Please design the removable side panel through which an electrical cabinet blows out its warm air. The opening is 650 wide and 580 high, and the panel's outer face should lie flush with the frame. In each corner is a 36 mm square tab with an M5 thread, at ±307 across and ±272 up from the centre. The tabs are welded, so expect some scatter; their depth will be set to your panel.

Looking from inside, with the rear of the machine to the left, a 120 mm fan with its 130 mm square filter sits on the panel at (-200, 120). Its M4 screws are on a 105 square. A 22 mm mains socket with a 2.8 mm anti-turn lug, upward, goes at (-210, -228). The panel needs a connection for a press-in M5 earth stud. Indoor use, 20 a year.

A 1.5 mm DC01 sheet, laser-cut, folded and powder-coated, needs no tooling of its own. At 646 x 576 mm it leaves 2 mm all round. Flanges 20 mm deep stiffen the four edges. They stop 42 mm short of the corners, because the 36 mm tabs lie there, and small reliefs end each bend. The four screw holes are Ø6.5 for M5, which takes up the tabs' scatter.

The vent is cut straight into the sheet: five rings of slots 8 mm wide, crossed by 7 mm spokes that hold the rings. That leaves about 8,200 mm² open, with no separate grille. The socket's hole is Ø22.5 with a 3.2 mm notch at the top, so the socket can't turn when a plug is locked in. The earth stud sits in the rear flange, which keeps it off the outer face. It is pressed into its Ø5 hole before the panel is coated, and its thread is masked, because powder in the hole would insulate it from the sheet.

CAD program (FreeCAD, mm):

```python
"""Exhaust panel."""

import math
import FreeCAD as App
import Part
from FreeCAD import Vector

DEPTH = 750
FRAME_Z, FRAME_H = 120, 680
TUBE = 50
SKIN = 1.5
PANEL_GAP, PANEL_RIM, PANEL_NOTCH = 2, 20, 42
TAB = 36
TAB_PLAY_HOLE = 6.5
VENT_Y = -200
VENT_HIGH = 580
VENT_HUB, VENT_SLOT, VENT_PITCH, VENT_RINGS, VENT_SPOKE = 12, 8, 10.5, 5, 7
FAN_HOLES = 105
FILTER = 130
INLET_Y, INLET_Z = -210, 232
PANEL_HOLE, NOTCH_W, NOTCH_TO = 22.5, 3.2, 13  # IEC 60947-5-1, 22 mm controls, with the notch that keeps them from turning
PIVOT_DOOR_HOLE = 12
PANEL_STUD_OFF = 100
SIDES = (-1, 1)
INNER_D = DEPTH - 2 * TUBE
INNER_H = FRAME_H - 2 * TUBE
FRAME_MID = FRAME_Z + FRAME_H / 2
X = Vector(1, 0, 0)
Z = Vector(0, 0, 1)
CLEARANCE = {4: 4.5, 5: 5.5, 6: 6.6, 8: 9, 10: 11, 12: 13}


def grid(x, y, z=0, about=(0, 0)):
    return [(about[0] + i * x, about[1] + j * y, z) for i in SIDES for j in SIDES]


def plain(points, along, d, depth):
    return [Part.makeCylinder(d / 2, depth + 1, Vector(*p), along) for p in points]


def clear(points, along, size, depth):
    """Clearance holes for a screw."""
    return plain(points, along, CLEARANCE[size], depth)


def plate(x, y, t, at=(0, 0)):
    """A plate on z = 0, centred on a point."""
    return Part.makeBox(x, y, t, Vector(at[0] - x / 2, at[1] - y / 2, 0))


def keyed_holes(points, t):
    """Holes for 22 mm controls in a sheet on z = 0, their notches toward +y."""
    r, x = PANEL_HOLE / 2, NOTCH_W / 2
    y = math.sqrt(r**2 - x**2)
    left, right = Vector(-x, y, 0), Vector(x, y, 0)
    arc = Part.Arc(left, Vector(0, -r, 0), right).toShape()
    notch = Part.makePolygon([right, Vector(x, NOTCH_TO, 0), Vector(-x, NOTCH_TO, 0), left])
    hole = Part.Face(Part.Wire([arc] + notch.Edges)).extrude(Z * t)
    return [hole.translated(Vector(*p)) for p in points]


def flange(a, b, height, t):
    """Folds a flange up from the edge a to b of a sheet that lies to its left; inner radius t."""
    start = Vector(a[0], a[1], 0)
    run = Vector(b[0], b[1], 0) - start
    across = Vector(run.y, -run.x, 0).normalize()

    def at(u, v):
        return start + across * u + Z * v

    def bend(r):
        """The point halfway round a bend of radius r."""
        return at(r * math.sqrt(0.5), 2 * t - r * math.sqrt(0.5))

    section = Part.Wire([
        Part.LineSegment(at(-t, 0), at(0, 0)).toShape(),
        Part.Arc(at(0, 0), bend(2 * t), at(2 * t, 2 * t)).toShape(),
        Part.LineSegment(at(2 * t, 2 * t), at(2 * t, height)).toShape(),
        Part.LineSegment(at(2 * t, height), at(t, height)).toShape(),
        Part.LineSegment(at(t, height), at(t, 2 * t)).toShape(),
        Part.Arc(at(t, 2 * t), bend(t), at(0, t)).toShape(),
        Part.LineSegment(at(0, t), at(-t, t)).toShape(),
        Part.LineSegment(at(-t, t), at(-t, 0)).toShape(),
    ])
    return Part.Face(section).extrude(run)


def rim(w, l, height, t, short=0):
    """Four flanges round a face, w by l outside, each stopping short of the corners."""
    x, y = w / 2 - 2 * t, l / 2 - 2 * t
    flanges = []
    for s in SIDES:
        flanges.append(flange((-s * (x - short), -s * y), (s * (x - short), -s * y), height, t))
        flanges.append(flange((s * x, -s * (y - short)), (s * x, s * (y - short)), height, t))
    return flanges


def panel_holes(opening):
    return plain(grid((opening - TAB) / 2, (INNER_H - TAB) / 2), Z, TAB_PLAY_HOLE, SKIN)


def fan_holes(vent):
    return clear(grid(FAN_HOLES / 2, FAN_HOLES / 2, about=vent), Z, 4, SKIN)


def vent_slots(at):
    spokes = [plate(FILTER, VENT_SPOKE, SKIN), plate(VENT_SPOKE, FILTER, SKIN)]
    slots = []
    for k in range(VENT_RINGS):
        r = VENT_HUB + k * VENT_PITCH
        ring = Part.makeCylinder(r + VENT_SLOT, SKIN).cut(Part.makeCylinder(r, SKIN))
        slots += ring.cut(spokes).Solids
    turn = App.Placement(Vector(at[0], at[1], 0), App.Rotation(Z, 45))
    return [slot.transformed(turn.toMatrix()) for slot in slots]


HIGH_VENT = (VENT_Y, VENT_HIGH - FRAME_MID)
INLET = (INLET_Y, INLET_Z - FRAME_MID, 0)
EXHAUST_STUD = plain([(PANEL_GAP - INNER_D / 2, -PANEL_STUD_OFF, PIVOT_DOOR_HOLE)], X, 5, SKIN)  # hole for the earth stud, in the rear flange

w, h = INNER_D - 2 * PANEL_GAP, INNER_H - 2 * PANEL_GAP
reliefs = []  # bend reliefs
for s in SIDES:
    reliefs.append(plate(w - 2 * PANEL_NOTCH + 2 * SKIN, 6 * SKIN, SKIN, (0, s * h / 2)))
    reliefs.append(plate(6 * SKIN, h - 2 * PANEL_NOTCH + 2 * SKIN, SKIN, (s * w / 2, 0)))
sheet = plate(w, h, SKIN).cut(reliefs)
sheet = sheet.fuse(rim(w, h, PANEL_RIM, SKIN, PANEL_NOTCH - 2 * SKIN)).removeSplitter()
sheet = sheet.cut(panel_holes(INNER_D) + EXHAUST_STUD)
sheet = sheet.cut(vent_slots(HIGH_VENT) + fan_holes(HIGH_VENT))
sheet = sheet.cut(keyed_holes([INLET], SKIN))

result = sheet
Part.show(result)
```
